Under each rotor of a toy quadcopter the reduction gears stand out below the pod. They need a cover against fingers and grass.

Heights count from the pod's flat underside; x runs outward from the rotor's axis.
- Gear: 17.1 mm across on the rotor's axis, down to -3.
- Pinion: 3.5 mm across at x -9.75; the motor's shaft ends at -4.3.
- The pod has a lip 1.3 mm deep round the opening: the hull of a 10.9 mm radius about the rotor and a 5.6 mm radius about the motor.
- Two slots lead up to shelves at +6.1. They are centred on x 0. At their tops they are 5.3 mm wide, with their outer faces at y ±12.06.
- It goes on by hand from below, without tools, and stays on in landings on grass.
- 400,000 a year.

With shelves already in the pod, two snap arms do the fastening and save screws. That asks for a material that bends: PP, moulded with 0.9 mm walls.

The bowl follows the hull of gear and pinion, 6 mm deep, which leaves 0.8 mm under the motor's shaft. Its lower edge is rounded by 3 mm, so grass slides past.

Each arm is 6.3 mm long to its barb and 0.9 mm thick. The 0.8 mm barb must give way by 0.64 mm. The arm is a slice of a ring, 5.0 mm wide at its root, so its inner corners lie 0.65 mm from the section's centroid: a strain of 3 x 0.65 x 0.64 / 6.3² = 3.1%, which PP bears. The bowl's rim fits round the pod's lip with 0.1 mm of play, so a knock from the side goes into the lip and not into the arms. The arms narrow upward, which lets the steel that forms the barbs' undersides shut cleanly.

The part in CadQuery (millimetres):

```python
"""Gear cap, about the rotor's axis. The pod's underside lies at z = -8 (-KEEL)."""

import math
import cadquery as cq

SHUT = 3  # degrees, where steel shuts on steel
KEEL = 8
MODULE = 0.3
PINION_TEETH = 9
GEAR_TEETH = 56
MOTOR_X = -MODULE * (PINION_TEETH + GEAR_TEETH) / 2  # from the rotor
CAP = (11.9, 6.6)  # radii about the rotor and the motor
CAP_DEPTH, CAP_ROUND, CAP_WALL = 6, 3, 0.9
CATCH_PLAY = 0.2
CAP_CATCH, CAP_HOOK_W, CAP_BARB = -1.9, 5.2, 0.8


def slope(degrees):
    return math.tan(math.radians(degrees))


def teardrop(plane, big, small, small_x=MOTOR_X):
    """The hull of a circle about the rotor and one about the motor."""
    nx = (big - small) / small_x
    ny = math.sqrt(1 - nx * nx)
    return (
        cq.Workplane(plane)
        .moveTo(big * nx, -big * ny)
        .threePointArc((big, 0), (big * nx, big * ny))
        .lineTo(small_x + small * nx, small * ny)
        .threePointArc((small_x - small, 0), (small_x + small * nx, -small * ny))
        .close()
    )


def hook(face, thick, root, catch, barb):
    """Section of a snap arm whose outer face lies at face, with its barb outward."""
    land = catch + CATCH_PLAY
    lean = (land - root) * slope(0.6)
    return [
        (face - thick, root),
        (face, root),
        (face + lean, land),
        (face + barb, land),
        (face + barb, land + 0.5),
        (face, land + 1.6),
        (face - thick + 1.4 * lean, land + 1.6),
    ]


def wedge(width, root, tip):
    """A long slab along Y, width across at root, that narrows toward tip."""
    half, less = width / 2, abs(tip - root) * slope(SHUT)
    return (
        cq.Workplane("XZ")
        .polyline([(-half, root), (half, root), (half - less, tip), (less - half, tip)])
        .close()
        .extrude(2 * CAP[0], both=True)
    )


def cap_bowl(inset):
    underside = cq.Plane(origin=(0, 0, -KEEL), xDir=(1, 0, 0), normal=(0, 0, -1))
    return (
        teardrop(underside, CAP[0] - inset, CAP[1] - inset)
        .extrude(CAP_DEPTH - inset, taper=3)
        .faces("<Z")
        .edges()
        .fillet(CAP_ROUND - inset)
    )


def cap_hooks(section):
    return (
        cq.Workplane("XZ")
        .polyline(section)
        .close()
        .revolve(360, (0, 0), (0, 1))
        .intersect(wedge(CAP_HOOK_W, -KEEL - 2, 1))
    )


cap = cap_bowl(0).cut(cap_bowl(CAP_WALL))
# Two snap arms reach up into the pod
cap = cap.union(cap_hooks(hook(CAP[0], CAP_WALL, -KEEL, CAP_CATCH, CAP_BARB)))

result = cap
```
